Chassis of a rack-in circuit breaker's truck. x from the centreline, y from the beam's front, z from 7 below the rails.
- Frame feet (the whole breaker weighs 110 kg) at z 48: M12 bolts from below, x ±260, y 100 and 375.
- Axles, 10 mm, at y 50 and 370, z 25; wheels begin at x ±303.
- Beam ends at y 25. Its 20 mm screw enters at x 0, z 29, beside M8 studs at x ±84.
- Lead nut, pulling 6.7 kN: M6 at x ±20, y 40 and 64.
- Hooks and earth bar fill z 0 to 4; bar bolts M6 at x -170, y 110, 220, 330.
- A block slides inside, underside z 7.3.
- Lengthwise 10 mm pivot at x 144, z 18.
- A 20 × 5 bar leaves the right side at y 254, z 34.
- Pressed M8 studs at (42, 246), (206, 246), (56, 292), (56, 336), and one in the back wall at x 56, z 24.
- M3 spring anchor in the right side: y 254, z 21.
- Left side, z 25: holes of 7 at y 169 and 189, of 4 at y 114 and 144.
- Switch screws, M4: x -47, y 64.5, 102.5, 271.5, 309.5.
- 1,500 a year.

The hooks below and the block above leave 3.3 mm for the floor, so the tray is one 3 mm sheet, laser cut and folded. In bearing, S355 suits the crank load: 6.7 kN on four M6 bolts is 6,700 / (4 × 6 × 3) = 93 MPa of bearing pressure in the floor. Bending is still open. The screw pulls 23.5 mm above the floor's middle, and tips the nut with 6,700 × 23.5 = 157,000 N mm. If the floor behind the nut takes this alone, 157,000 × 6 / (3² × 355) = 295 mm of its width must share it to stay below yield, and the nut is only 56 wide. Pull the nut of a first tray with 6.7 kN, and look for a lasting bend, before the sheet is released.

The sides stand at x ±300, 3 mm inside the wheels, and turn inward at z 48 as 55 mm lips for the frame's feet. Holes of 32 in the floor let each M12 bolt, its 24 mm washer and a socket reach the lips from below. The lips have slots of 16 × 13, which give 2 mm each way across the truck.

End walls fold up between reliefs, so they need no joint with the sides. The front one carries screw hole and studs, and both carry the pivot. The lips are bent first, then the sides, then the end walls. Cut edges are broken by 0.3 because hands reach them.

The part in CadQuery (millimetres):

```python
"""Tray."""

import math
import cadquery as cq

SIDES = (-1, 1)
SHEET = 3
CLEAR = {3: 3.4, 4: 4.5, 5: 5.5, 6: 6.6, 8: 9, 10: 11, 12: 13.5, 16: 17.5}
EDGE_BREAK = 0.3  # on pieces too large to tumble
TRUCK_Z = 29
WHEEL_Z = 25
RACK_STROKE = 200
BEAM_D = 25
TRAY_X, TRAY_BACK, TRAY_BOTTOM, TRAY_TOP, TRAY_LIP_X = 300, 395, 4, 48, 245
TRAY_HOLES = [(189, 7), (169, 7), (144, 4), (114, 4)]  # left wall: y, diameter
WHEEL_YS = (50, 370)
AXLE_SHANK = 10
AXLE_HOLE = AXLE_SHANK + 0.2
SCREW_D = 20
TRAY_STUD_X = 84
TRAY_STUD_THREAD = (8, 15)
NUT_Y = 32
NUT_L = 40
SLIDER_L = 30
NUT_BOLTS = [(s * 20, NUT_Y + y) for s in SIDES for y in (8, 32)]
SLIDER_Y = NUT_Y + NUT_L + RACK_STROKE
POSITION_X = -47
POSITION_SCREW = 19
POSITION_RAMP = (7, 11)  # the sliding block's ramps, which work the position switches: deep, long
POSITION_YS = (SLIDER_Y + SLIDER_L - POSITION_RAMP[1] - 0.5, SLIDER_Y + POSITION_RAMP[1] + 0.5 - RACK_STROKE)
LOCK_PIVOT = (144, 18)
EARTH_X = -170
EARTH_YS = (110, 220, 330)
BAR_T = 5
BAR_W = 20
BAR_FOOT_W = 36
BAR_Z = 34
BAR_SPRING_Z = 21
BAR_BACK = SLIDER_Y - 8
BAR_Y, BAR_STUDS = BAR_BACK - BAR_W / 2, [(x, BAR_BACK - BAR_FOOT_W / 2) for x in (42, 206)]
GATE_X = 56
GATE_STUD_YS = (292, 336)
GATE_SPRING_Z = 24
GUIDE_STUDS = BAR_STUDS + [(GATE_X, y) for y in GATE_STUD_YS]
TRUCK_BOLTS = [(s * 260, y) for s in SIDES for y in (100, 375)]  # standard truck holes, 520 by 275
PIN_D = 10


def cut_edges(sheet, thick, holes_over=25):
    """The edges that a hand meets on a folded sheet: its rim and its open holes. They are raw as it comes from the laser."""
    leaves = [face for face in sheet.faces("%PLANE").vals() if 2 * face.Area() > thick * face.outerWire().Length()]
    bends = sheet.faces("%CYLINDER").edges("%LINE").vals()
    return [
        edge
        for leaf in leaves
        for wire in leaf.Wires()
        if wire.Length() > math.pi * holes_over
        for edge in wire.Edges()
        if not any(edge.isSame(bend) for bend in bends)
    ]


def at_x(x):
    """The (y, z) plane at x; it extrudes to the right."""
    return cq.Workplane("YZ", origin=(x, 0, 0))


def at_y(y):
    """The (x, z) plane at y; it extrudes to the front."""
    return cq.Workplane("XZ", origin=(0, y, 0))


def at_z(z):
    return cq.Workplane("XY", origin=(0, 0, z))


raw = False

wall_x = TRAY_LIP_X - 5
length, height = TRAY_BACK - BEAM_D, TRAY_TOP - TRAY_BOTTOM
middle_y, middle_z = (TRAY_BACK + BEAM_D) / 2, (TRAY_TOP + TRAY_BOTTOM) / 2

# floor, side walls and lips
inside = (
    at_y(TRAY_BACK)
    .center(0, middle_z)
    .rect(2 * (TRAY_X - SHEET), height - 2 * SHEET)
    .extrude(length)
    .edges("|Y")
    .fillet(SHEET)
)
opening = at_z(TRAY_TOP).center(0, middle_y).rect(2 * TRAY_LIP_X, length).extrude(-SHEET)
tray = (
    at_y(TRAY_BACK)
    .center(0, middle_z)
    .rect(2 * TRAY_X, height)
    .extrude(length)
    .edges("|Y")
    .fillet(2 * SHEET)
    .cut(inside)
    .cut(opening)
)

for y, inward in ((BEAM_D, 1), (TRAY_BACK, -1)):  # end walls between reliefs
    relief = at_z(TRAY_BOTTOM).center(0, y + inward * 4).rect(2 * (wall_x + SHEET), 8).extrude(SHEET)
    wall = (
        at_x(-wall_x)
        .moveTo(y + inward * 8, TRAY_BOTTOM)
        .lineTo(y + inward * 2 * SHEET, TRAY_BOTTOM)
        .tangentArcPoint((y, TRAY_BOTTOM + 2 * SHEET), relative=False)
        .lineTo(y, TRAY_TOP - 3)
        .lineTo(y + inward * SHEET, TRAY_TOP - 3)
        .lineTo(y + inward * SHEET, TRAY_BOTTOM + 2 * SHEET)
        .tangentArcPoint((y + inward * 2 * SHEET, TRAY_BOTTOM + SHEET), relative=False)
        .lineTo(y + inward * 8, TRAY_BOTTOM + SHEET)
        .close()
        .extrude(2 * wall_x)
    )
    tray = tray.cut(relief).union(wall)

# holes in the end walls
studs = [(s * TRAY_STUD_X, TRUCK_Z) for s in SIDES]
tray = (
    tray.cut(at_y(BEAM_D + SHEET).pushPoints([(0, TRUCK_Z)]).circle((SCREW_D + 2) / 2).extrude(SHEET))
    .cut(at_y(BEAM_D + SHEET).pushPoints(studs).circle((TRAY_STUD_THREAD[0] + 0.2) / 2).extrude(SHEET))
    .cut(at_y(TRAY_BACK).pushPoints([LOCK_PIVOT]).circle((PIN_D + 0.2) / 2).extrude(TRAY_BACK))
    .cut(at_y(TRAY_BACK).pushPoints([(GATE_X, GATE_SPRING_Z)]).circle(8 / 2).extrude(SHEET))
)

# holes in the side walls
axles = [(y, WHEEL_Z) for y in WHEEL_YS]
tray = tray.cut(at_x(-TRAY_X).pushPoints(axles).circle(AXLE_HOLE / 2).extrude(2 * TRAY_X))
for y, diameter in TRAY_HOLES:
    tray = tray.cut(at_x(-TRAY_X).pushPoints([(y, WHEEL_Z)]).circle(diameter / 2).extrude(SHEET))
bar_slot = at_x(TRAY_X).center(BAR_Y, BAR_Z).rect(BAR_W + 1, BAR_T + 2).extrude(-SHEET).edges("|X").fillet(0.5)
tray = tray.cut(bar_slot).cut(at_x(TRAY_X).pushPoints([(BAR_Y, BAR_SPRING_Z)]).circle(3 / 2).extrude(-SHEET))

# slots in the lips
tray = tray.cut(at_z(TRAY_TOP).pushPoints(TRUCK_BOLTS).slot2D(16, 13).extrude(-SHEET))

# holes in the floor
switch_screws = [(POSITION_X, y + s * POSITION_SCREW) for y in POSITION_YS for s in SIDES]
floor_holes = [
    (TRUCK_BOLTS, 32),
    (NUT_BOLTS + [(EARTH_X, y) for y in EARTH_YS], CLEAR[6]),
    (switch_screws, 4),
    (GUIDE_STUDS, 8),
]
for centres, diameter in floor_holes:
    tray = tray.cut(at_z(TRAY_BOTTOM).pushPoints(centres).circle(diameter / 2).extrude(SHEET))

if not raw:
    tray = tray.newObject(cut_edges(tray, SHEET, holes_over=5)).chamfer(EDGE_BREAK)

result = tray
```
